Two of these together enclose the ball of a small gas valve and seal the ball, its stem and the barrel round them, under one load of 1,180 N pressed down from above. Taking the ball's centre as datum, the ball is 9 mm across with a 5.95 mm stem above and a stub of the same diameter below, the barrel's bore is 14 mm with a flat floor 5.5 mm down, and a metal gland presses 5.5 mm up; four metal backing pieces, 7 mm across, stand at 90° to each other with their inner faces 4.9 mm from the stem's axis and reach out to the bore, two of them with the 4.75 mm gas passage through them. The ball must turn a quarter turn by hand, in nitrogen, argon, dry air or oxygen at up to 34.5 bar and from -40 to 70 °C, and the yearly need is 6,000.

The ball can only be enclosed if the packing is split. I split it along the passage's axis, square to the stem, which makes both halves the same piece, 5.5 mm tall. PTFE suits oxygen, needs no lubricant and lets the ball turn by hand. The halves are turned from rod and their pockets milled.

The load puts 1,180 N / 126 mm² = 9.4 MPa on the PTFE, enough to make it creep, so it gets as little empty room as possible. The outside is 14.04 mm for the 14 mm bore, the ball's hollow is 8.96 mm, and the four half-round pockets are 6.96 mm for 7 mm pieces. It therefore fits tightly before the load comes on.

Between ball and port ring the PTFE is 1.1 mm thick at the passage's edge and 2.1 mm at the ring's rim. The 5.9 mm stem bore grips the stem over about 2 mm above the ball, and seals it there.

CAD program (CadQuery, mm):

```python
"""Packing. Half of the capsule round the ball; z = 0 is the face that meets the other half."""

import cadquery as cq

NIP = 0.04  # the PTFE in the valve is this much fuller than its room before the packing bolt loads it
INLET_D = 4.75
BALL_D = 9
PACKING_D, PACKING_H, PACKING_BORE = 14, 5.5, 5.9
SIDE_D, SIDE_AT = 7, 4.9  # rings and discs fill their pockets out to the bore, and the PTFE grips them
SIDE_POCKET = SIDE_D - NIP

ball = cq.Workplane("XY").sphere((BALL_D - NIP) / 2).rotate((0, 0, 0), (0, 0, 1), 45)
inlet = cq.Workplane("YZ").circle(INLET_D / 2).extrude(PACKING_D, both=True)
side_pocket = cq.Workplane("YZ", origin=(SIDE_AT, 0, 0)).circle(SIDE_POCKET / 2).extrude(PACKING_D)

packing = (
    cq.Workplane("XY")
    .circle((PACKING_D + NIP) / 2)
    .circle(PACKING_BORE / 2)
    .extrude(PACKING_H)
    .cut(ball)
    .cut(inlet)
)
for angle in (0, 90, 180, 270):
    packing = packing.cut(side_pocket.rotate((0, 0, 0), (0, 0, 1), angle))

result = packing
```
